The shaft carries the rotor of a small fan motor at up to 250 rev/s, without a break for five years. The drive torque does not pass through it. All heights are from the back of the motor, z = 0.

Requirements:
- Two ball bearings with 4 mm bores, at z = 2.2 to 6.2 and 14 to 18. Their inner rings must be free to slide, so that a 5 N spring can preload them.
- A round-wire snap ring for a 4 mm shaft (0.8 mm wire, 3.2 mm inside when seated) bears on the lower bearing's face at z = 2.2 and takes the 5 N. It is pushed on from the back.
- A brass hub bush with a 3.95 mm bore, from z = 21.5 to 24.6, held by its fit alone. In half of the motors plastic is later moulded over its top.
- An equal shaft, turning the other way, stands behind the plane z = 0 and must not be touched.
- 200,000 a year.

Two fits on one bar settle the diameter. At 3.99 mm the shaft slides in the bearings with 0.01 mm of play and presses into the bush with 0.04 mm of interference. One diameter for both lets it be ground centreless from end to end.

The material is stainless steel 420: the ends and the groove are turned first, then the bar is hardened and ground, so the bearing seats resist wear from the sliding rings.

The snap ring's groove is 3.2 mm across at the bottom, with a 0.5 mm radius to suit round wire, and is centred at z = 1.8 so that the wire touches the bearing. The back end tapers from 3 mm to full size over 0.7 mm. The ring slips over the 3 mm tip and is opened by the taper on its way to the groove.

The shaft starts at z = 0.4, clear of its neighbour, and ends flush with the bush at z = 24.6, a length of 24.2 mm.

The part in CadQuery (millimetres):

```python
"""Shaft. The tapered end opens the snap ring on its way to the groove."""

import cadquery as cq

SNAP_WIRE = 0.8
GROOVE_D = 3.2
GROOVE_R = 0.5
BEARING_BORE = 4
BEARING_Z = (2.2, 14)
SHAFT_D = BEARING_BORE - 0.01  # the inner rings slide, so that the spring can preload them
SHAFT_END, SHAFT_TIP_D, SHAFT_TAPER = 0.4, 3, 0.7
SHAFT_RING_Z = BEARING_Z[0] - SNAP_WIRE / 2
CUP_TOP = 24
BUSH_HEAD_H = 0.6
SHAFT_TOP = CUP_TOP + BUSH_HEAD_H
CHAMFER = 0.3


r = SHAFT_D / 2
shaft = (
    cq.Workplane("XZ")
    .polyline([(0, SHAFT_END), (SHAFT_TIP_D / 2, SHAFT_END), (r, SHAFT_END + SHAFT_TAPER), (r, SHAFT_TOP - CHAMFER),
               (r - CHAMFER, SHAFT_TOP), (0, SHAFT_TOP)])
    .close()
    .revolve(360, (0, 0, 0), (0, 1, 0))
)
groove = (
    cq.Workplane("XZ")
    .moveTo(GROOVE_D / 2 + GROOVE_R, SHAFT_RING_Z)
    .circle(GROOVE_R)
    .revolve(360, (0, 0, 0), (0, 1, 0))
)

result = shaft.cut(groove)
```
